- Datum: top of the deck plate.
- A control console 735 mm long is held at one end by a heavy post. This piece props the other end.
- It stands upright on the deck and meets the underside of the console's top sheet at 715 mm.
- The console's outer side wall hangs 82 mm below that sheet, 7 mm from the tube.
- Two rubber clips for 32 mm round tube sit on it at 308 and 523 mm and hold the control hoses.
- Load: the operator may put his 1,200 N on the console, or push it sideways with 300 N.
- Shaking, rain, dust; one per machine, 40 machines a year.

The hose clips ask for a round 32 mm tube, so I take the stock size of 31.75 mm in S235 and only have the wall to choose.

Weight straight down is no problem. The tube's 285 mm² of steel would yield at about 67 kN, before so short a tube could buckle, and that is over fifty times the operator's weight. The sideways push decides. If the stay took all 300 N alone as a cantilever from the deck, its foot would see 215 N·m over 1.86 cm³, or 116 MPa. The 3.175 mm wall carries that, and it welds to deck and console without burning through.

The tube is sawn square at both ends to 715.3 mm and has no holes or flattened ends. The deck closes it below and the console's sheet closes it above. The foot is welded all round, but the top can't be: no torch fits into the 7 mm between the tube and the console's outer wall. There the joint must be filled with paintable sealant from a thin nozzle, after welding and before painting, or damp gets into the tube.

The part in CadQuery (millimetres):

```python
"""Console stay."""

import cadquery as cq

PLATE_3 = 3.04
PLATE_5 = 4.76
PLATE_6 = 6.35
PLATE_38 = 38.1
THIN_WALL = 3.175
BASE_H = 210
SEAT_STOCK = 4  # is faced off the foot and both seats of the slewing ring after welding and stress relief, which leaves them flat within 0.15
TABLE_T = PLATE_38 - SEAT_STOCK
RING_H = 110
TABLE_Z = BASE_H + RING_H
TABLE_TOP = TABLE_Z + TABLE_T
RAIL = (50.8, 76.2, PLATE_5)
DECK_TOP = TABLE_TOP + RAIL[1] + PLATE_6
CONSOLE_TOP = 1155
STAY_D = 31.75
STAY_WALL = THIN_WALL


def pipe(d, wall, length):
    return cq.Workplane("XY").circle(d / 2).circle(d / 2 - wall).extrude(length)


result = pipe(STAY_D, STAY_WALL, CONSOLE_TOP - PLATE_3 - DECK_TOP)
```
